In a pipette this shaft passes the thumb's push to the piston and sets the volume as it is turned. Heights in mm from its lower end, which presses on the piston; positions are those at rest, at the largest volume.
- A nut with a 7 thread, lead 1.6, length 8.7, has its lower face at 33.4. It can't turn, but slides down with the shaft when that is pressed. Over nine turns the shaft sinks 14.4 through it, and must stop a quarter turn beyond each end. A clip for a 4 groove, 0.7 thick, is the lower stop.
- A counter sleeve with four slots, 1.88 wide within 5.6 diameter, sits at 5.5 to 8.5. The shaft turns it and slides 21 down through it.
- Pressing ends on two rings: 8.2 to 10.4 diameter at height 60, which is sprung and gives way, then 10.9 to 15 diameter at 55.
- A hand wheel has a 6.96 hexagon socket, 3.2 deep, and two spring hooks at radius 3.1, their tops at 81.75.
- A thumb cap bears on the shaft's top end at 82.7 and turns there on a 3.9 spigot, which reaches 2.2 down into the shaft.
- 25 N push, 40 N mm; steam at 121 °C. 40,000 a year.

Spline, thread, stops and wheel seat must stay in line and keep their length in steam, so they are one moulding in PPS with 40% glass. The mould splits along the shaft, and a core from the top keeps the thick upper part hollow.

The spline has four ribs 1.8 mm wide, 0.04 mm clear at each flank, since play here becomes error on the counter. It runs to 30.75 mm, enough for the full 21 mm of slide.

The thread is only 0.5 mm deep and spans 36.4 to 53.8 mm, so at least 5.3 mm is engaged, even at the stops. The clip's upper face at 33.0 mm and a shoulder at 56.9 mm each leave 0.4 mm, a quarter turn.

A 12.4 mm flange has its underside at 76 mm. It meets the first ring after 16 mm and the second after 21 mm. Above it stand the 7 mm hexagon, a light press, and a head for the wheel's hooks.

The part in CadQuery (millimetres):

```python
"""Button shaft. Its flange meets both plunger stops. The stub thread is 0.5 deep and runs out into reliefs, the upper one rounded."""

import math
import cadquery as cq

DRAFT = 0.55
LEAN = math.tan(math.radians(DRAFT))
PLAY = 0.1
LEAD_IN = 0.4
LEAD = 1.6
TURNS = 9
OVERRUN = LEAD / 4  # a quarter turn past each end of the nine turns
SHAFT_THREAD = 7
WEB_H = 80
NUT_FLANGE = 1.6
NUT_LENGTH = 8.7
CLIP_T = 0.7
CLIP_GROOVE = 4
NUT_H = WEB_H - NUT_FLANGE
SHAFT_H = 45
SPLINE_D = 5.2
SPLINE_W = 1.8
CLIP_COLLAR = 1.5
RELIEF = 3
RELIEF_D = 6
SHAFT_D = 8
BUTTON_H = 121
FLANGE_D = 12.4
FLANGE_T = 1
SPIGOT_AF = 7
HUB_H = 4.2
HOOK_TOP = 5.75
SPIGOT_LENGTH = 6.7
SHAFT_RUN = NUT_H - SHAFT_H
SHAFT_TOP = BUTTON_H - SHAFT_H
SHAFT_SHOULDER = SHAFT_RUN + NUT_LENGTH + TURNS * LEAD + OVERRUN
THREAD_SPAN = SHAFT_RUN + RELIEF, SHAFT_SHOULDER - RELIEF - PLAY


def turned(*corners):
    """A solid of revolution about z through corners (r, z) or (r, z, fillet)."""
    solid = cq.Workplane("XZ").polyline([c[:2] for c in corners]).close().revolve(360, (0, 0), (0, 1))
    for r, z, radius in (c for c in corners if len(c) == 3):
        solid = (
            solid.edges("%CIRCLE")
            .filter(lambda e: abs(e.radius() - r) < 0.01 and abs(e.Center().z - z) < 0.01)
            .fillet(radius)
        )
    return solid


def bore(d, z0, z1):
    """A core with draft: d across at z0, wider toward z1."""
    return cq.Solid.makeCone(d / 2, d / 2 + LEAN * (z1 - z0), z1 - z0, cq.Vector(0, 0, z0), cq.Vector(0, 0, 1))


def hexagon(across_flats, z0, z1):
    across_corners = across_flats / math.cos(math.radians(30))
    return cq.Workplane("XY", origin=(0, 0, z0)).polygon(6, across_corners).extrude(z1 - z0)


def spline(length):
    """Four ribs that turn the counter and slide in it; the socket fits at the flanks only."""
    return (
        cq.Workplane("XY")
        .box(8, SPLINE_W, length, centered=(True, True, False))
        .union(cq.Workplane("XY").box(SPLINE_W, 8, length, centered=(True, True, False)))
        .intersect(cq.Workplane("XY").circle(SPLINE_D / 2).extrude(length))
    )


top, groove, neck, head = SHAFT_TOP, SHAFT_RUN - OVERRUN, SPLINE_D / 2, SPIGOT_AF / 2 - 0.05
collar, catch = groove - CLIP_T - PLAY / 2, top + HOOK_TOP + PLAY / 2
root, (start, end) = RELIEF_D / 2, THREAD_SPAN

shaft = spline(collar - CLIP_COLLAR).faces("<Z").edges().chamfer(0.3)

# A round collar backs the groove for the DIN 6799 clip
shaft = shaft.union(turned(
    (0, collar - CLIP_COLLAR),
    (neck, collar - CLIP_COLLAR),
    (neck, collar),
    (CLIP_GROOVE / 2, collar),
    (CLIP_GROOVE / 2, groove),
    (root, groove),
    (root, start - 0.8),
    (SHAFT_THREAD / 2, start),
    (SHAFT_THREAD / 2, end),
    (root, end + 0.8, 1),
    (root, SHAFT_SHOULDER, 0.45),
    (SHAFT_D / 2, SHAFT_SHOULDER),
    (SHAFT_D / 2, top),
    (0, top),
))

# Flange, hexagon and head for the setting wheel
shaft = shaft.union(turned(
    (0, top),
    (FLANGE_D / 2, top),
    (FLANGE_D / 2, top + FLANGE_T),
    (head - 0.5, top + FLANGE_T),
    (head - 0.5, catch),
    (head, catch),
    (head, catch + 0.3),
    (head - LEAD_IN, top + SPIGOT_LENGTH),
    (0, top + SPIGOT_LENGTH),
))
shaft = shaft.union(hexagon(SPIGOT_AF, top + FLANGE_T, top + HUB_H))
shaft = shaft.cut(bore(2.7, SHAFT_RUN + 1.5, SHAFT_SHOULDER + 2))
shaft = shaft.cut(bore(3.65, SHAFT_SHOULDER + 2, top + SPIGOT_LENGTH))

result = shaft
```
